Design the lid of a pool cleaner's sealed motor box. Datum: pump axis, on the box's rim; y to the rear, z up.

- Rim: symmetrical, O-ring in the box. Screw bosses at (0, -123.3), (±42, -123.3), (±84, -123.3), (±124.8, -117), (±128.8, -53), (±104, -22), (±75, 7.7), (±45, 38.5), (0, 45).
- Pump motor below: 22 mm spigot, four M3 on a 28 mm circle. Its seal housing above: 38.1 mm spigot, O-ring 38 x 2, flange at z 15, three screws at radius 26.3, 90/210/330°.
- Two gear motors, 36 mm thick, axis at y -86.4, z -32.8, x 20 to 77 each side. Each sheds about 14 W through a 1.5 mm gap pad.
- Sockets M16 at (-77, -63) and M10 at (-77, -34).
- Pump duct: three feet at z 19, radius 46, 30/150/270°.
- Floats: undersides at z 11, 5 mm holes at x ±33 and ±103, y -103.

Outside is pool water at 0.4 bar. 20,000 a year.

The lid must stay flat on its O-ring under 0.04 N/mm² x 30,000 mm² = 1.2 kN, and pass heat. Plastic would do the second badly, so I die-cast it in A380 aluminium and powder-coat it against the pool water.

The plate is 3 mm thick, with 2 mm ribs standing 8 mm above it both ways. The floats rest on those ribs, with pegs in their holes.

For the gear motors I sink two wells, 42 x 30 mm, which fill with pool water. Their undersides are saddles of 19.1 mm radius, so the 1.5 mm pads are squeezed to about 1.1 mm and only 2.5 mm of metal lies between pad and water.

The pump motor hangs from the plate. Above it a collar takes the seal housing and its O-ring.

Casting asks for draft: 1.5 degrees on the ribs' sides and ends, and 3 on the wells. Wells and ribs then all open along one direction, without slides. The ribs' ends matter as much as their sides: if they leaned outward by only 1 degree, that would be an undercut of 0.14 mm over 8 mm, and would lock the casting in the die. So they lean inward by 1.5 degrees, 0.2 mm over their height.

The part in build123d (millimetres):

```python
"""Box cover. Die-cast, so that it stays flat on its O-ring and gives the motors' heat to the water.

The origin is on the floor between the pool cleaner's axles; the brief's datum lies at (0, -28, 115).
"""

import math
from build123d import *

DRAFT = 1.0
LEAST_DRAFT = 0.6
FAR = 260  # beyond every face of the robot
BELT_R = 59.5  # inner face, on the wheels' tips
BELT_T = 3
CLEAT_H = 3
WHEEL_TEETH, RUN_TEETH = 40, 31  # round a wheel, and from axle to axle
BELT_PITCH = 2 * math.pi * (BELT_R + BELT_T / 2) / WHEEL_TEETH
AXLE_Y = RUN_TEETH * BELT_PITCH / 2
AXLE_Z = BELT_R + BELT_T + CLEAT_H
MODULE = 2
RING_TEETH, PINION_TEETH = 50, 12
PINION_ORBIT = MODULE * (RING_TEETH - PINION_TEETH) / 2
MOTOR_ANGLE = 26
MOTOR_Y = -AXLE_Y + PINION_ORBIT * math.cos(math.radians(MOTOR_ANGLE))
MOTOR_Z = AXLE_Z + PINION_ORBIT * math.sin(math.radians(MOTOR_ANGLE))
BOX_TOP = 115
BOX_COVER_T = 3
BOX_PLAN = [(117.8, -140.3, 5), (117.8, -80, 12), (34, 6, 12)]  # inside, at the top
FLANGE_W = 8.5
FLANGE_LUG_D = 8.8
FLANGE_SCREWS = [(0, -151.3), (42, -151.3), (84, -151.3), (124.8, -145), (128.8, -81), (104, -50), (75, -20.3), (45, 10.5), (0, 17)]
BOX_RIB_T = 2
BOX_RIB_Y = -65
COVER_RIBS = (-103, -55, -33, 33, 55, 103)
PILOT_D = 22
MOTOR_PCD = 28
SEAT_TOP, SEAT_D, SEAT_BORE = 15, 46.4, 38.2  # the collar for a seal housing; heights count from the motor's face
RABBET_D = 41.2
RABBET_H = 2.8
EAR_ORBIT = 26.3
EAR_ANGLES = (30, 150, 270)
PILOT_PLAY = 0.1
CAST_PILOT, CAST_DRAFT = 3, 1.5  # for the 3.5 screws in the die-cast cover
WELL_X, WELL_L, WELL_W, WELL_WALL, SADDLE_R = 46, 42, 30, 2.5, 19.1  # flooded wells in the cover, which reach down to the gear motors
CONNECTORS = {12: (16, 1.5, 20, 15, 39), 8: (10, 0.75, 15, 10, 30)}
CONNECTOR_AT = {12: (-77, -91), 8: (-77, -62)}
FLOAT_AT = (68, -131, 126)
FLOAT_PEG_X = 35
FLOAT_PEG_D = 5
FLOAT_PEG_L = 22
PUMP_Y = -28
LEG_ORBIT, LEG_Z, LEG_ANGLES = 46, 134, (30, 150, 270)
SCREWS = {2.9: (2.3, 3.3, 6.2, 5.5, 2.4), 3.5: (2.8, 3.9, 7.2, 6.6, 2.9), 4.2: (3.3, 4.6, 8.4, 8, 3.5)}
PILOT, CLEAR, BOSS = ({d: row[k] for d, row in SCREWS.items()} for k in range(3))
M3_CLEAR = 3.4


def lean(height, degrees=DRAFT):
    return abs(height) * math.tan(math.radians(degrees))


def polar(radius, degrees, about=(0, 0)):
    return about[0] + radius * math.cos(math.radians(degrees)), about[1] + radius * math.sin(math.radians(degrees))


def outline(corners, height=0, inset=0, plane=Plane.XY):
    """A face through corners (u, v) or (u, v, radius), drawn in by inset."""
    points = [Vector(c[0], c[1], height) for c in corners]
    turn = math.copysign(1, sum(a.X * b.Y - a.Y * b.X for a, b in zip(points, points[1:] + points[:1])))
    runs = []
    for k, corner in enumerate(corners):
        u, v = (points[k] - points[k - 1]).normalized(), (points[(k + 1) % len(points)] - points[k]).normalized()
        bend = math.atan2(u.cross(v).Z, u.dot(v))
        if abs(bend) < 1e-6:
            continue
        p = points[k] + Vector(-u.Y - v.Y, u.X + v.X) * (turn * inset / (1 + u.dot(v)))
        if len(corner) > 2:
            r = max(corner[2] - inset * math.copysign(1, bend * turn), 0.3)
            reach = r * math.tan(abs(bend) / 2)
            runs.append((p - u * reach, p + (v - u).normalized() * (r / math.cos(bend / 2) - r), p + v * reach))
        else:
            runs.append((p,))
    edges = []
    for run, after in zip(runs, runs[1:] + runs[:1]):
        edges += [Edge.make_three_point_arc(*run)] if len(run) == 3 else []
        edges += [Edge.make_line(run[-1], after[0])] if (run[-1] - after[0]).length > 1e-5 else []
    return plane * Face(Wire(edges))


def between(*faces):
    return Solid.make_loft([face.outer_wire() for face in faces], ruled=True)


def prism(corners, start, end, draft=0, inset=0, plane=Plane.XY):
    """The outline from one height to another, narrowing by the draft on its way."""
    face = outline(corners, start, inset, plane)
    if not draft:
        return Solid.extrude(face, plane.z_dir * (end - start))
    return between(face, outline(corners, end, inset + lean(end - start, draft), plane))


def peg(d, start, end, at=(0, 0), draft=0, plane=Plane.XY):
    """A round of diameter d at start, narrowing by the draft toward end."""
    base = Plane(plane.from_local_coords((at[0], at[1], start)), plane.x_dir, plane.z_dir * math.copysign(1, end - start))
    if not draft:
        return Solid.make_cylinder(d / 2, abs(end - start), base)
    return Solid.make_cone(d / 2, d / 2 - lean(end - start, draft), abs(end - start), base)


def box(x, y, z):
    return Solid.make_box(x[1] - x[0], y[1] - y[0], z[1] - z[0], Plane((x[0], y[0], z[0])))


def rect(width, length, at=(0, 0), radius=None):
    return [(at[0] + i * width / 2, at[1] + j * length / 2, *([radius] if radius else [])) for i, j in ((-1, -1), (1, -1), (1, 1), (-1, 1))]


def whole(half):
    """Corners of a symmetric outline from those of its +x half."""
    return [*half, *((-c[0], *c[1:]) for c in half[::-1] if c[0])]


def both(*shapes):
    return [*shapes, *(shape.mirror(Plane.YZ) for shape in shapes)]


def half_section(corners):
    return outline(corners, plane=Plane.XZ)


def seat(wall, pilot_d=PILOT[3.5]):
    """The collar that takes a seal housing, and what is cut out of it and of the wall under it"""
    bosses, step, boss = [], SEAT_TOP - RABBET_H, (PILOT_D + PILOT_PLAY) / 2
    for a in EAR_ANGLES:
        bosses.append(peg(BOSS[3.5], SEAT_TOP, 1, polar(EAR_ORBIT, a), -LEAST_DRAFT))
        bosses.append(Rot(0, 0, a) * prism(rect(5, 6, (EAR_ORBIT - 3, 0)), SEAT_TOP, 1, -LEAST_DRAFT))
    bore = half_section([(0, -3), (boss, -3), (boss, wall), (SEAT_BORE / 2 - 0.1, wall), (SEAT_BORE / 2, step),
                         (RABBET_D / 2, step), (RABBET_D / 2, SEAT_TOP - 0.5), (RABBET_D / 2 + 0.3, SEAT_TOP), (0, SEAT_TOP)])
    holes = [peg(M3_CLEAR, -3, wall, polar(MOTOR_PCD / 2, 45 + 90 * k)) for k in range(4)]
    pilots = [peg(pilot_d, SEAT_TOP, wall + 1, polar(EAR_ORBIT, a), LEAST_DRAFT) for a in EAR_ANGLES]
    return peg(SEAT_D, SEAT_TOP, 1, draft=-LEAST_DRAFT).fuse(*bosses), Solid.revolve(bore, 360, Axis.Z).fuse(*holes), pilots


def flange_screws():
    return whole(FLANGE_SCREWS)


def flange(start, end):
    return prism(whole(BOX_PLAN), start, end, inset=-FLANGE_W).fuse(*(peg(FLANGE_LUG_D, start, end, at) for at in flange_screws()))


def legs():
    return [polar(LEG_ORBIT, a, (0, PUMP_Y)) for a in LEG_ANGLES]


def float_pegs():
    return [(side * FLOAT_AT[0] + x, FLOAT_AT[1]) for side in (1, -1) for x in (-FLOAT_PEG_X, FLOAT_PEG_X)]


def well(depth):
    """The hollow in the cover whose floor lies on a gear motor's heat pad: its outside, less depth."""
    saddle = peg(2 * (SADDLE_R + depth), 0, FAR, (MOTOR_Y, MOTOR_Z), plane=Plane.YZ)
    return prism(rect(WELL_L, WELL_W, (WELL_X, MOTOR_Y), 6), FLOAT_AT[2], MOTOR_Z, 2 * CAST_DRAFT, depth).cut(saddle)


collar, bore, pilots = seat(BOX_COVER_T, CAST_PILOT)
top, peg_top, on_pump = BOX_TOP + BOX_COVER_T, FLOAT_AT[2] + FLOAT_PEG_L, Pos(0, PUMP_Y, BOX_TOP) * Rot(0, 0, 180)
with BuildPart() as cover:
    add([flange(BOX_TOP, top), on_pump * collar])
    add(box((0, FLANGE_SCREWS[1][0]), (FLANGE_SCREWS[1][1] - FLANGE_LUG_D / 2, BOX_PLAN[0][1]), (BOX_TOP, top)))  # a land for the gate
    ribs = [rect(BOX_RIB_T, 200, (x, BOX_RIB_Y)) for x in COVER_RIBS] + [rect(FAR, BOX_RIB_T, (0, y)) for y in (FLOAT_AT[1], PUMP_Y - LEG_ORBIT)]
    add([prism(rib, FLOAT_AT[2], top - 1, -CAST_DRAFT) & prism(whole(BOX_PLAN), BOX_TOP, FAR, CAST_DRAFT, -1) for rib in ribs])  # their ends lean inward too, to leave the die
    add([peg(BOSS[3.5], LEG_Z, top - 1, at, -CAST_DRAFT) for at in legs()] + [peg(FLOAT_PEG_D, peg_top, top - 1, at, -DRAFT) for at in float_pegs()])
    add(both(well(0) & box((0, FAR), (-FAR, 0), (0, top))))
    add([*both(well(WELL_WALL)), *(on_pump * hole for hole in (bore, *pilots))], mode=Mode.SUBTRACT)
    add([peg(CAST_PILOT + 0.1, LEG_Z, top + 4, at, DRAFT) for at in legs()], mode=Mode.SUBTRACT)
    add([peg(CLEAR[3.5], BOX_TOP, top, at) for at in flange_screws()], mode=Mode.SUBTRACT)
    add([peg(CONNECTORS[size][0] + 0.2, BOX_TOP, top, at) for size, at in CONNECTOR_AT.items()], mode=Mode.SUBTRACT)  # M16 and M10 bulkhead sockets

result = cover.part
```
